- Holds one geared motor to the motor plate of a robot finger's base, so that the motor can be taken out to the rear while the gears stay in place.
- Datum: the motor's output axis and the motor plate's seating face.
- Gearhead: 16 mm diameter, with a 7 mm pilot 1.5 mm long and M2 threads 6.5 mm to each side, 4.5 mm deep.
- The output shaft runs in a 3 × 7 × 3 mm bearing just ahead of that pilot. The motor plate has a matching 7.02 mm bore.
- Motor plate: M1.6 threads 10.1 mm to each side. The flange may not stand out beyond the plate's 24 mm width.
- A second motor lies 16.4 mm away, across the line of the screws.
- Torque: 0.35 N m lasting, 0.52 N m briefly.
- Dry, inside covers. 160 a year.

Two sets of screws must work from opposite faces. The gearhead's M2 screws go in from the front and are countersunk 0.1 mm below the face, so the flange still seats flat. The M1.6 screws go in from the rear, beside the gearhead: a 3 mm head at 10.1 mm clears its body by 0.6 mm.

That gives a lozenge 24 mm long, 10 mm wide and 3 mm thick, which leaves 6.4 mm to the next motor's flange. At peak torque each M1.6 screw takes 0.52 N m / 20.2 mm = 26 N.

One 7.02 mm bore runs right through. The gearhead's pilot fills the rear half, and the bearing sits in front with 1.8 mm standing out. That ring enters the motor plate's bore and centres the whole motor, so no separate spigot is needed.

It is milled from 7075 from both sides, with a lead-in at each mouth of the bore.

The model, in FreeCAD:

```python
"""Motor flange. Its face on the motor plate is z = 0. One bore takes the gearhead's pilot and the pinion's rear bearing, which is the flange's own pilot."""

import math
import FreeCAD as App
import Part
from FreeCAD import Vector

CLEARANCE = {1.6: 1.8, 2: 2.2, 2.5: 2.7, 3: 3.4, 6: 6.6}
SUNK_HEAD = 2.24  # ISO 10642: head, in thread diameters
LEAD_IN = 0.3
GLUE_GAP = 0.02
PILOT_D = 7
FACE_SCREW_X = 6.5
PILOT_SEAT_D = PILOT_D + GLUE_GAP
MOTOR_FLANGE_THICK, MOTOR_FLANGE_R, MOTOR_FLANGE_END_R, MOTOR_FLANGE_SCREW_X, MOTOR_FLANGE_SUNK = 3, 5, 1.9, 10.1, 0.1  # each motor comes out to the rear on a flange of its own


def polar(r, degrees):
    return r * math.cos(math.radians(degrees)), r * math.sin(math.radians(degrees))


def countersunk(at, d, depth, sunk=0.0):
    """A clearance hole with a 90 degree seat for an ISO 10642 head, which lies that far under the face."""
    head, hole = SUNK_HEAD * d / 2 + sunk, CLEARANCE[d] / 2
    return Part.makeCylinder(hole, depth, at).fuse(Part.makeCone(head, hole, head - hole, at))


def seat(d, depth):
    """A reamed bore with a lead-in at each mouth."""
    r = d / 2
    return Part.makeCylinder(r, depth).multiFuse([
        Part.makeCone(r + LEAD_IN, r, LEAD_IN),
        Part.makeCone(r, r + LEAD_IN, LEAD_IN, Vector(0, 0, depth - LEAD_IN)),
    ])


def motor_flange_face():
    """A lozenge with round ends."""
    r, end = MOTOR_FLANGE_R, MOTOR_FLANGE_END_R
    slant = math.degrees(math.acos((r - end) / MOTOR_FLANGE_SCREW_X))
    (x0, y0), (x1, y1) = polar(r, slant), polar(end, slant)
    x1 += MOTOR_FLANGE_SCREW_X
    tip = MOTOR_FLANGE_SCREW_X + end
    edges = [
        Part.LineSegment(Vector(x0, -y0, 0), Vector(x1, -y1, 0)),
        Part.Arc(Vector(x1, -y1, 0), Vector(tip, 0, 0), Vector(x1, y1, 0)),
        Part.LineSegment(Vector(x1, y1, 0), Vector(x0, y0, 0)),
        Part.Arc(Vector(x0, y0, 0), Vector(0, r, 0), Vector(-x0, y0, 0)),
        Part.LineSegment(Vector(-x0, y0, 0), Vector(-x1, y1, 0)),
        Part.Arc(Vector(-x1, y1, 0), Vector(-tip, 0, 0), Vector(-x1, -y1, 0)),
        Part.LineSegment(Vector(-x1, -y1, 0), Vector(-x0, -y0, 0)),
        Part.Arc(Vector(-x0, -y0, 0), Vector(0, -r, 0), Vector(x0, -y0, 0)),
    ]
    return Part.Face(Part.Wire([e.toShape() for e in edges]))


flange = motor_flange_face().extrude(Vector(0, 0, MOTOR_FLANGE_THICK))
flange = flange.cut(seat(PILOT_SEAT_D, MOTOR_FLANGE_THICK))
for x in (-FACE_SCREW_X, FACE_SCREW_X):
    flange = flange.cut(countersunk(Vector(x, 0, 0), 2, MOTOR_FLANGE_THICK, MOTOR_FLANGE_SUNK))
for x in (-MOTOR_FLANGE_SCREW_X, MOTOR_FLANGE_SCREW_X):
    flange = flange.cut(Part.makeCylinder(CLEARANCE[1.6] / 2, MOTOR_FLANGE_THICK, Vector(x, 0, 0)))

result = flange.removeSplitter()
Part.show(result)
```
